A robot vacuum finds its dock by infrared, through an opening in its front bumper. Please design the window that closes that opening.

- Datum: the robot's vertical axis, and the floor.
- Bumper wall: 2.9 mm thick. Its outside is a cone, radius 170.4 mm at 27 mm height and 168.7 mm at 72 mm.
- Opening: 52.5 × 27.5 mm, corners R8.25, centred 48.3 mm above the floor.
- Behind it: three sensor eyes, 5 mm across, on the centreline and 7 mm to each side, at the same height. Their tips stand 158.5 mm ahead of the axis. Above 55 mm height the top shell's skirt stands there too, 159 mm ahead of the axis on the centreline. The bumper can move 4 mm back toward them.
- Ribs behind the wall leave 31 mm free on each side of the centreline.

The window meets furniture at 0.3 m/s with a 4.3 kg robot behind it. It should look like part of the bumper. We need 60,000 a year.

The window must pass infrared, take knocks and sit flush. Polycarbonate in a dark, infrared-clear grade does all three, and injection moulding gives the curved faces directly.

The outer face follows the bumper's cone. The plug is 52 × 27 mm with R8 corners at its back. Its sides narrow by 1° toward the outer face, since straight ones would scrape along the mould as the part leaves it. The gap in the opening is 0.26 to 0.31 mm at the plug's back and 0.31 to 0.36 mm at the visible face; it varies because the face is curved.

A flange behind it, 56 × 31 mm and 1.3 mm thick, laps the wall by 1.75 mm on every side. It goes in from behind, so a blow from ahead presses on the bumper's surround only through the bond; the lap gives that bond its area. The plug is 2.95 mm deep, so the flange stands 0.05 mm off the wall for adhesive.

The flange is open behind the plug, 48 × 23 mm with R6 corners, and overlaps the plug's edge by 2 mm to hold it. With a closed flange the middle would be 4.25 mm thick beside 1.3 mm, so it would cool last and could sink on the visible face. Open, it is 2.95 mm, about the same as the bumper's wall.

The inner face lies about 166.6 mm from the axis, 8.1 mm ahead of the eyes. With the bumper fully back, 4.1 mm remains at the middle eye and about 3.9 mm at the outer two. The upper part of the flange then clears the top shell's skirt by about 2 mm. The mould's parting follows the curved flange, which keeps the joint line off the visible face.

The model, in CadQuery:

```python
"""Front window."""

import cadquery as cq

DRAFT = 0.6
BODY_R = 171
SEAM_Z, SEAM_R = 27, 170.4
SHOULDER_Z, SHOULDER_R = 72, 168.7
SKIN_WALL = 2.9
WINDOW_W, WINDOW_H, WINDOW_R, WINDOW_Z, WINDOW_LAP = 52, 27, 8, 48.3, 2
FLOOR = 20
LUG_R = 158
PLUG_ROOT, PLUG_DRAFT = 164, 1  # the plug has its full size at this distance ahead of the axis, just behind its back, and narrows outward


def skin(z):
    """The radius of the side wall at a height."""
    return SEAM_R + (SHOULDER_R - SEAM_R) * (z - SEAM_Z) / (SHOULDER_Z - SEAM_Z)


FAR = BODY_R + 10


def rise(w, h, r, start, draft=DRAFT):
    """A rounded block about the window's centre, from start outward to FAR."""
    return (
        cq.Workplane("XZ", origin=(0, -start, WINDOW_Z))
        .placeSketch(cq.Sketch().rect(w, h).vertices().fillet(r))
        .extrude(FAR - start, taper=draft)
    )


def skin_ring(outer, inner):
    """The room between two depths under the side wall's face."""
    lo, hi = FLOOR - 2, SHOULDER_Z
    return (
        cq.Workplane("YZ")
        .polyline([(skin(lo) - outer, lo), (skin(hi) - outer, hi), (skin(hi) - inner, hi), (skin(lo) - inner, lo)])
        .close()
        .revolve(360, (0, 0), (0, 1))
    )


flange = (
    skin_ring(SKIN_WALL + 0.05, SKIN_WALL + 1.35)
    .intersect(rise(WINDOW_W + 2 * WINDOW_LAP, WINDOW_H + 2 * WINDOW_LAP, WINDOW_R + WINDOW_LAP, LUG_R, 0))
    # open behind the plug, so that the middle is about as thick as the bumper's wall
    .cut(rise(WINDOW_W - 2 * WINDOW_LAP, WINDOW_H - 2 * WINDOW_LAP, WINDOW_R - WINDOW_LAP, LUG_R))
)
window = (
    skin_ring(0, SKIN_WALL + 0.05)
    .intersect(rise(WINDOW_W, WINDOW_H, WINDOW_R, PLUG_ROOT, PLUG_DRAFT))
    .union(flange)
)

result = window
```
